A servo motor's connection box needs a lid that keeps out splashes and dust and that a fitter can take off on site. Measured from the box's rim, plug brackets inside stand 7 mm high, and 35 mm of height is free. The box has four lobes with flats 80.3 mm from the shaft and walls 4 mm thick. Its M5 threads lie at (-25, ±73) and (72, ±24), each in a bare seat 0.3 mm below the rim. A foam gasket 1.5 mm thick lies between and should be squeezed to 1 mm. Paint may glue the joint. The lid must be earthed through the box. It carries only knocks and the pull of its screws; 3,000 are made a year.

The lid has to clear the brackets, seal on foam and come off after painting. It is die-cast in A380 with a 3.5 mm top, and its inside reaches 9.5 mm above the box's rim, which leaves 2.5 mm over the brackets.

Round each screw a collar stands 1.3 mm below the lid's rim. It meets the seat 0.3 mm down, so the foam stops at 1 mm. The collars are faced and left bare, which earths the lid. Four lips, 3 mm long, drop inside the box's flats and locate it.

The screw seats lie 5.5 mm below the top, so 5 mm heads don't stand out. Two are round sinks and two are notches open to the side. Two slots in the rim, 9 mm wide, take a screwdriver to break the paint. One side is bevelled, and the outer edges there and round the top are rounded by 1.5 mm.

CAD program (build123d, mm):

```python
"""Cover. x and y are measured from the shaft, and z runs outward along it: the box's rim lies at z = 185, the lid's at 186."""

import functools
import math
from build123d import *

DRAFT = 1  # the box's outside, degrees
CORE_DRAFT = 1.5  # the lid's outside and its screw holes
DIE_CAST_R = 0.8
FLANK = 60  # slope of a lobe's flank against its flat
LOBE_R, VALLEY_R = 7, 5
QUARTERS = (0, 90, 180, 270)
CLEAR = {4: 4.5, 5: 5.5, 6: 6.6}  # clearance holes
FLANGE = 175
GASKET_GAP = 1.2
FOAM_GAP = 1
STOP_D = 8
SHIELD_END_Z = 143.8
BOX_Z, BOX_END_Z = SHIELD_END_Z + GASKET_GAP, 185
BOX_FLAT = 81
BOX_HALF = 39
BOX_WALL = 4
LIP_L, LIP_W, LIP_T, LIP_PLAY = 3, 24, 2.5, 0.6  # locating lips
SPOT_D, SPOT = 8.5, 0.3  # collars and their seats are spot-faced and stay bare: they earth box and cover
COVER_Z, COVER_END_Z, COVER_WALL = BOX_END_Z + FOAM_GAP, 198, 3.5
COVER_FLAT, COVER_HALF, COVER_BEVEL, COVER_EDGE = 80.8, 39, 9.5, 1.5
NOTCH_SCREWS = [(-25, 73), (-25, -73)]
SUNK_SCREWS = [(72, 24), (72, -24)]
COVER_SEAT_Z, NOTCH_W, SINK_D, COVER_BOSS_D = 192.5, 15, 9.5, 12
PRY_AT, PRY_SIZE = 28.5, (9, 2.5, 1.5)


def tan(degrees):
    return math.tan(math.radians(degrees))


def polar(r, degrees):
    return r * math.cos(math.radians(degrees)), r * math.sin(math.radians(degrees))


def turned(point, degrees):
    """A point of the cross-section, turned about the shaft."""
    c, s = polar(1, degrees)
    return point[0] * c - point[1] * s, point[0] * s + point[1] * c


def at(z):
    return Plane.XY.offset(z)


def rounded(corners):
    """A flat face through corners (x, y) or (x, y, radius)."""
    face = Face(Wire.make_polygon([c[:2] for c in corners]))
    for x, y, *radius in corners:
        if radius and radius[0]:
            face = face.fillet_2d(radius[0], [face.vertices().sort_by_distance((x, y, 0))[0]])
    return face if face.normal_at().Z > 0 else -face


def draw_out(faces, z0, z1, taper=0, mode=Mode.ADD):
    """Extrudes faces from station z0 to z1, narrowing by the taper."""
    for face in faces.faces():
        face = at(z0) * (face if (face.normal_at().Z > 0) == (z1 > z0) else -face)
        extrude(face, amount=abs(z1 - z0), taper=taper, mode=mode)


def core(face, z0, z1, taper, radius, bosses=()):
    """The steel that forms a pocket from station z0 to its floor at z1, with the floor's edges rounded."""
    with BuildPart() as steel:
        draw_out(face, z0, z1, taper)
        if bosses:
            add(bosses, mode=Mode.SUBTRACT)
        fillet(rim(steel.part, z1), radius)
    return steel.part


def pins(points, d, z0, z1, taper=0):
    """Round bosses or core pins, of diameter d at station z0."""
    end = d - 2 * abs(z1 - z0) * tan(taper)
    planes = [Plane((x, y, z0), z_dir=(0, 0, z1 - z0)) for x, y in points]
    return [Solid.make_cone(d / 2, end / 2, abs(z1 - z0), p) if taper else Solid.make_cylinder(d / 2, abs(z1 - z0), p) for p in planes]


def bore(points, d, z0, z1):
    add(pins(points, d, z0, z1), mode=Mode.SUBTRACT)


def lobed(flat, half, inset=0, blocks=None, radius=3):
    """The body's outline: four flats, and a valley on each diagonal. blocks: {corner: (across, out)} takes a block off those of the eight corners, counted from the lower one of the lobe on +x."""
    flat, half = flat - inset, half - inset * tan(FLANK / 2)
    valley = half + (flat - half) / (1 + tan(FLANK))
    corners = []
    for k in range(8):
        if k in (blocks or {}):
            u, v = blocks[k]
            run = [(flat, u, radius), (v, u, radius), (v, half + (flat - v) / tan(FLANK), radius)]
        else:
            run = [(flat, half, max(LOBE_R - inset, radius))]
        run = run + [(valley, valley, VALLEY_R)] if k % 2 else [(x, -y, r) for x, y, r in run[::-1]]
        corners += [(*turned((x, y), k // 2 * 90), r) for x, y, r in run]
    return rounded(corners)


def eased(sketch, radius):
    """Rounds the outer corners of each face of a sketch."""
    faces = [Face(face.outer_wire().offset_2d(-radius).offset_2d(radius)) for face in sketch.faces()]
    return Sketch(faces)


def finger(point, width, degrees, reach=30):
    """A boss at the point, with a web of its own width running off at that angle."""
    a, b, c, d, tip = [Vector(*point) + Vector(*turned(p, degrees)) for p in ((0, -width / 2), (reach, -width / 2), (reach, width / 2), (0, width / 2), (-width / 2, 0))]
    return Face(Wire([Edge.make_line(a, b), Edge.make_line(b, c), Edge.make_line(c, d), Edge.make_three_point_arc(d, tip, a)]))


def rim(part, z):
    """The edges that lie in the station z."""
    return part.edges().filter_by(lambda e: abs(e.bounding_box().min.Z - z) < 1e-3 and abs(e.bounding_box().max.Z - z) < 1e-3)


COVER_BOLTS = NOTCH_SCREWS + SUNK_SCREWS


def box_section(z):
    inset = (z - BOX_Z) * tan(DRAFT)
    return BOX_FLAT - inset, BOX_HALF - inset * tan(FLANK / 2)


def box_room(boss_d=(COVER_BOSS_D, COVER_BOSS_D)):
    """The opening under the cover, between its four screw bosses."""
    bosses = [finger(p, boss_d[0], math.copysign(90, p[1]) + math.copysign(20, p[1])) for p in NOTCH_SCREWS] + [finger(p, boss_d[1], 0) for p in SUNK_SCREWS]
    return eased(lobed(*box_section(BOX_END_Z), BOX_WALL) - bosses, 2.5)


def lips(reach, root=0):
    """Four lips that locate a casting inside the flats of the one ahead of it."""
    return Sketch([Face.make_rect(LIP_T + root, LIP_W, Plane((reach - LIP_PLAY - (LIP_T - root) / 2, 0, 0))).rotate(Axis.Z, a) for a in QUARTERS])


def stops(points, z, gap):
    """Collars under the face at z, with stock to face, through which the screws clamp metal on metal."""
    add(pins(points, STOP_D, z, z - gap - SPOT, 5))
    add(pins(points, CLEAR[5], z, z - gap - SPOT, -3), mode=Mode.SUBTRACT)


def pry_slots():
    """Two slots in the cover's rim, to lever it off."""
    with BuildPart() as slots:
        for a in (0, 90):
            draw_out(Face.make_rect(PRY_SIZE[0], 2 * PRY_SIZE[1], Plane((PRY_AT, COVER_FLAT, 0))).rotate(Axis.Z, a), COVER_Z, COVER_Z + PRY_SIZE[2], 5)
    return slots.part.solids()


@functools.cache
def cover_casting():
    def bevel(inset):
        x, z = -COVER_FLAT + inset, COVER_END_Z - COVER_BEVEL - inset * tan(22.5)
        return Plane.XZ * rounded([(x - 5, z - 5), (x + 20, z + 20), (x - 5, z + 20)])

    reach, slots = box_section(BOX_END_Z)[0] - BOX_WALL, pry_slots()
    with BuildPart() as room:
        add(core(box_room((NOTCH_W + 5, SINK_D + 5)), COVER_Z, COVER_END_Z - COVER_WALL, 3, DIE_CAST_R))
        draw_out(lips(reach, 2 * LIP_PLAY), COVER_Z, COVER_END_Z, -3, Mode.SUBTRACT)
        extrude(bevel(COVER_WALL), amount=FLANGE, both=True, mode=Mode.SUBTRACT)
    with BuildPart() as cover:
        draw_out(lobed(COVER_FLAT, COVER_HALF), COVER_Z, COVER_END_Z, CORE_DRAFT)
        extrude(bevel(0), amount=FLANGE, both=True, mode=Mode.SUBTRACT)
        fillet(cover.edges(Select.NEW) + rim(cover.part, COVER_END_Z), COVER_EDGE)
        add(room.part, mode=Mode.SUBTRACT)
        draw_out(lips(reach), COVER_Z, COVER_Z - LIP_L, 5)
        stops(COVER_BOLTS, COVER_Z, FOAM_GAP + SPOT)
        for x, y in NOTCH_SCREWS:
            draw_out(finger((x, y + math.copysign(2, y)), NOTCH_W, math.copysign(90, y)), COVER_SEAT_Z, COVER_END_Z + 1, -3, Mode.SUBTRACT)
            fillet(cover.edges(Select.NEW).filter_by_position(Axis.Z, COVER_SEAT_Z + 1, COVER_END_Z + 1), DIE_CAST_R)
        add(pins(SUNK_SCREWS, SINK_D, COVER_SEAT_Z, COVER_END_Z, -3) + pins(COVER_BOLTS, CLEAR[5], COVER_Z, COVER_SEAT_Z, -CORE_DRAFT), mode=Mode.SUBTRACT)
        add(slots, mode=Mode.SUBTRACT)
    return cover.part


with BuildPart() as cover:
    add(cover_casting())
    bore(COVER_BOLTS, SPOT_D, BOX_END_Z - SPOT, BOX_END_Z - 2 * SPOT)

result = cover.part
```
